Between the rails of a robot bartender's floor track there is an open gap that collects spilled drinks. Please design the panel that closes it. Three alike lie in a row and fill 3,120 mm between two cross beams, so we need 4,500 a year.

Measure sideways from the track's centreline and upward from the tops of the two main beams. The beams' inner edges are 120 to either side, and their corners are rounded by 12. Rail pads begin at 199 on the left and 160 on the right. The beams have M6 threads at 177 left and 141 right, 207 apart along the track, five a side for each panel.

A striker block passes 8 above the beams, within 60 of the centreline. A pinion's screw passes 9.5 above them, from 117 to 133 on the right.

The panels are wiped daily with cleaning agents, and a hand may lean on them with 200 N.

Sugar, acid and daily cleaning would soon get under paint, so the panel is bare 304 stainless sheet. It is flat, and a laser cuts outline and holes in one go.

Each panel is 343 × 1,034 mm. With screw rows 207 mm apart, five rows take 1,035 mm, which leaves a 1 mm gap between neighbours. The long edges stop 8 mm short of both rail pads.

Thickness is 3 mm, because half of that is too weak. Across the 264 mm between the beams' flat tops, a 200 N hand would bend a 1.5 mm sheet by 0.0169 × 200 × 264² / 59,600 = 4.0 mm in a panel's middle. At its free ends the factor is 0.0587, which makes up to 14 mm. One end would then drop well below its neighbour, whose bare edge could cut the hand or nip it as the sheet springs back.

At 3 mm the sheet is eight times as stiff. Its middle gives by 0.5 mm and its ends by 1.7 mm, which is less than its own thickness, so no slot opens. The striker clears the flat sheet by 5 mm, and the pinion's screw clears it by 6.5 mm.

The ten holes are 8 mm for M6 screws. That gives 1 mm of play all round for the scatter of threads in a long welded bed, and wide washers cover the holes. The corners are rounded by 2 mm.

The model, in build123d:

```python
"""Deck panel."""

from math import acos, atan2, cos, degrees, dist, radians, sin, tan
from typing import NamedTuple
from build123d import *

PITCH = {3: 0.5, 4: 0.7, 5: 0.8, 6: 1, 8: 1.25, 10: 1.5, 12: 1.75, 16: 2}
DRILL_POINT = 140
DECK = 3  # at 1.5, a hand would open a slot between two panels' ends
DECK_X = (-191, 152)
DECK_PITCH = 207
DECK_ROWS = 5


def polar(r, angle, about=(0, 0)):
    return about[0] + r * cos(radians(angle)), about[1] + r * sin(radians(angle))


def oblong(u, v, r):
    """The corners of a rectangle from u[0] to u[1] and v[0] to v[1]."""
    return [(u[1] - r, v[0] + r, r), (u[1] - r, v[1] - r, r), (u[0] + r, v[1] - r, r), (u[0] + r, v[0] + r, r)]


def sign(value):
    return 1 if value > 0 else -1


def level(axis, height):
    """The plane at a height along "X" (it counts y, z), "Y" (x, z), "Z" (x, y), or over a slanted plane."""
    if isinstance(axis, Plane):
        return axis.offset(height)
    return {"X": Plane.YZ, "Y": Plane.XZ, "Z": Plane.XY}[axis].offset(-height if axis == "Y" else height)


def spot(axis, at, height):
    return level(axis, height).from_local_coords((*at, 0))


def along(axis):
    return spot(axis, (0, 0), 1) - spot(axis, (0, 0), 0)


def facing(axis, at, height, way=1):
    """A place on that plane, with z along the axis or against it."""
    return Plane(spot(axis, at, height), level(axis, 0).x_dir, along(axis) * way).location


def arcs(corners):
    """A band drawn anticlockwise round circles (u, v, r), hollow where r is negative: each circle with the start and sweep of its arc."""
    if len(corners) == 1:
        return [(*corners[0], 0, 360)]
    normals = [degrees(atan2(b[1] - a[1], b[0] - a[0]) - acos((a[2] - b[2]) / dist(a[:2], b[:2]))) for a, b in zip(corners, corners[1:] + corners[:1])]
    return [(u, v, r, normals[k - 1], sign(r) * ((sign(r) * (normals[k] - normals[k - 1])) % 360)) for k, (u, v, r) in enumerate(corners)]


def outline(corners):
    bends = [[polar(r, start + sweep * part, (u, v)) for part in (0, 0.5, 1)] for u, v, r, start, sweep in arcs(corners)]
    with BuildSketch() as sketch:
        if len(corners) == 1:
            with Locations(corners[0][:2]):
                Circle(corners[0][2])
        else:
            with BuildLine():
                for k, bend in enumerate(bends):
                    Line(bends[k - 1][2], bend[0])
                    ThreePointArc(*bend)
            make_face()
    return sketch.sketch


def chamfered(profile):
    """The (r, z) corners of a turned profile given as (d, z) or (d, z, chamfer)."""
    points, out = [Vector(p[0] / 2, p[1]) for p in profile], []
    for k, (given, point) in enumerate(zip(profile, points)):
        neighbours = points[k - 1], points[(k + 1) % len(points)]
        out += [point + (n - point).normalized() * given[2] for n in neighbours] if len(given) > 2 else [point]
    return [(p.X, p.Y) for p in out]


def half_section(profile, radius=0):
    with BuildSketch(Plane.XZ) as sketch:
        with BuildLine():
            Polyline(*chamfered(profile), close=True)
        make_face()
        if radius:
            fillet(sketch.vertices().filter_by(lambda v: v.X > 0 and abs(v.Y - profile[0][1]) > 1e-6), radius)
    return sketch.sketch


def turned(profile, radius=0):
    with BuildPart() as body:
        revolve(half_section(profile, radius), Axis.Z)
    return body.part


class Holes(NamedTuple):
    """Holes from the height top to the height floor: "drill", "tap", "ream", "spot" (milled, flat floor), "seat" (finished, with a lead-in)
    or "flare" (the 30 degree lead-in at a seat's far end)."""
    axis: object
    at: list
    d: float
    top: float
    floor: float
    kind: str = "drill"
    fine: float = 0  # the pitch of a fine thread

    def pitch(self):
        return self.fine or PITCH[self.d]

    def places(self):
        return [facing(self.axis, at, self.top, sign(self.top - self.floor)) for at in self.at]

    def drilled(self):
        """The drill's diameter and the depth of its full diameter."""
        depth = abs(self.top - self.floor)
        if self.kind == "tap":
            return round(self.d - self.pitch() + 0.01, 1), depth + 2.5 * self.pitch()
        return (self.d - 0.2, depth + 1) if self.kind == "ream" else (self.d, depth)

    def cutters(self):
        depth, (drill, deep) = abs(self.top - self.floor), self.drilled()
        if self.kind == "flare":
            return [place * turned([(0, 0), (self.d, 0), (self.d + 2 * depth * tan(radians(30)), -depth), (0, -depth)]) for place in self.places()]
        mouth = [(self.d + 1.2, 0), (self.d, -0.6)] if self.kind == "seat" else [(self.d, 0)]
        pilot = [(drill, -depth), (drill, -deep)] if drill < self.d else []
        point = 0 if self.kind in ("seat", "spot") else drill / 2 / tan(radians(DRILL_POINT / 2))
        shape = turned([(0, 0), *mouth, (self.d, -depth), *pilot, (0, -deep - point)])
        return [place * shape for place in self.places()]


def machine(cuts):
    """Takes the named features out of the part that is being built."""
    for cut in cuts.values():
        add(cut.cutters(), mode=Mode.SUBTRACT)


def through(at, d, thickness, kind="spot", fine=0):
    return Holes("Z", at, d, thickness, 0 if kind == "spot" else -4, kind, fine)


DECK_OUTLINE = oblong(DECK_X, [side * (DECK_ROWS * DECK_PITCH - 1) / 2 for side in (-1, 1)], 2)
DECK_SCREWS = [(x, (k - (DECK_ROWS - 1) / 2) * DECK_PITCH) for x in (DECK_X[0] + 14, DECK_X[1] - 11) for k in range(DECK_ROWS)]
DECK_CUTS = {"screws": through(DECK_SCREWS, 8, DECK)}


def point(place, *local):
    return [round(v, 4) for v in (place * Pos(*local)).position]


corners = DECK_OUTLINE
thickness = DECK
cuts = DECK_CUTS

with BuildPart() as sheet:
    extrude(outline(corners), thickness)
    machine(cuts)

result = sheet.part
```
